Inside a lamp's round housing, 80 mm in inner radius, a heat sink travels 60 mm along the beam on two 8 mm rods, 58 mm to each side of the axis. An 80 mm fan behind it has to draw air through the fins and not round them. The fins are 100 mm across and 70 mm long; arms, 15 mm high just outside the fins, run out to the rods, a 4 mm web runs down, and four 9 mm screw ports stand at the fan's corners on a 71.5 mm square. The fan's M4 screws reach into these ports. The housing has four lengthwise ribs of 5 mm radius at 72.5 mm out and 22 mm up or down, two side ribs 12 mm high that start 74 mm out, and a floor 55 mm below the axis. A 16 mm collar on one rod ends the rearward travel against this part. The fins get hot. 3,000 a year.

The part is a moving bulkhead with a sleeve. A 2.5 mm plate sits between fan and heat sink and follows the housing's section with 1 mm of clearance, ribs and floor included, and a few millimetres in the lower corners. It can slide freely, yet little air slips past. A 76 mm throat matches the fan.

From the plate a sleeve of 101.2 mm bore reaches 48 mm forward over the fins. The front 22 mm stay open, so air enters there and runs back along the fins. The sleeve is slit where the arms, web and screw ports pass.

The rods go through 10 mm holes, small enough for the 16 mm collar to stop against the plate. The fan's own screws clamp the plate, so it needs no others. I mould it in glass-filled nylon, which stays stiff beside the warm fins. The sleeve tapers slightly to leave the mould.

The model, in FreeCAD:

```python
"""Fan duct. A plate that fills the barrel, between the fan and the heat sink, and a shroud round the fins."""

import math

import FreeCAD as App
import Part
from FreeCAD import Vector

BARREL_WALL = 2
BARREL_R = 82
RIB_Y = 74
RIB_H = 12
PORTS, PORT_R = [(y, z) for y in (-72.5, 72.5) for z in (-22, 22)], 5  # screw ports along the barrel
ROD_D = 8
ROD_Y = 58
SINK_R = 50
DUCT_T, DUCT_GAP, DUCT_L, DUCT_THROAT = 2.5, 1, 48, 76
PARTITION_Z = -56.5
PARTITION_T = 1.5
FAN_PITCH = 71.5
FAN_HOLES = [(y * FAN_PITCH / 2, z * FAN_PITCH / 2) for y in (-1, 1) for z in (-1, 1)]

ORIGIN = Vector(0, 0, 0)
UP = Vector(0, 0, 1)


def disc(r):
    return Part.Face(Part.Wire(Part.makeCircle(r)))


def bar(length, width, angle=0):
    return Part.makePlane(length, width, Vector(-length / 2, -width / 2, 0)).rotated(ORIGIN, UP, angle)


# The duct is drawn lying flat, with the barrel's y and z as x and y, and turned upright at the end.
duct = Part.makeCylinder(BARREL_R - BARREL_WALL - DUCT_GAP, DUCT_T, Vector(0, 0, -DUCT_T))
cuts = [
    Part.makeBox(
        2 * BARREL_R,
        BARREL_R,
        DUCT_T,
        Vector(-BARREL_R, PARTITION_Z + PARTITION_T + DUCT_GAP - BARREL_R, -DUCT_T),
    )
]
for y, z in PORTS:
    centre = Vector(y, z, -DUCT_T)
    port = Part.makeCylinder(PORT_R + DUCT_GAP, DUCT_T, centre)
    # the seam faces outwards, clear of the plate
    cuts.append(port.rotated(centre, UP, math.degrees(math.atan2(z, y))))
for y in (-RIB_Y - 9, RIB_Y + 9):
    corner = Vector(y - 9 - DUCT_GAP, -RIB_H / 2 - DUCT_GAP, -DUCT_T)
    cuts.append(Part.makeBox(18 + 2 * DUCT_GAP, RIB_H + 2 * DUCT_GAP, DUCT_T, corner))
for tool in cuts:
    duct = duct.cut(tool)
duct = duct.makeFillet(1.5, [e for e in duct.Edges if abs(e.tangentAt(e.FirstParameter).z) > 0.9])

for places, d in (([(0, 0)], DUCT_THROAT), ([(-ROD_Y, 0), (ROD_Y, 0)], ROD_D + 2), (FAN_HOLES, 4.5)):
    for y, z in places:
        duct = duct.cut(Part.makeCylinder(d / 2, DUCT_T, Vector(y, z, -DUCT_T)))

ring = disc(SINK_R + 0.6 + DUCT_T).cut(disc(SINK_R + 0.6))
# gaps for the sink's screw ports, arms and foot
for gap in (
    bar(2 * SINK_R + 20, 11, 45),
    bar(2 * SINK_R + 20, 11, 135),
    bar(2 * ROD_Y, 16),
    Part.makePlane(6, ROD_Y, Vector(-3, -ROD_Y, 0)),
):
    ring = ring.cut(gap)

draft = DUCT_L * math.tan(math.radians(0.6))
for face in ring.Faces:
    foot = face.OuterWire
    tip = foot.makeOffset2D(-draft, 2).Wires[0].translated(Vector(0, 0, DUCT_L))
    wall = Part.makeLoft([foot, tip], True, True)
    duct = duct.fuse(wall)

# x, y, z become y, z, x
result = duct.rotated(ORIGIN, Vector(1, 1, 1), 120)
Part.show(result)
```
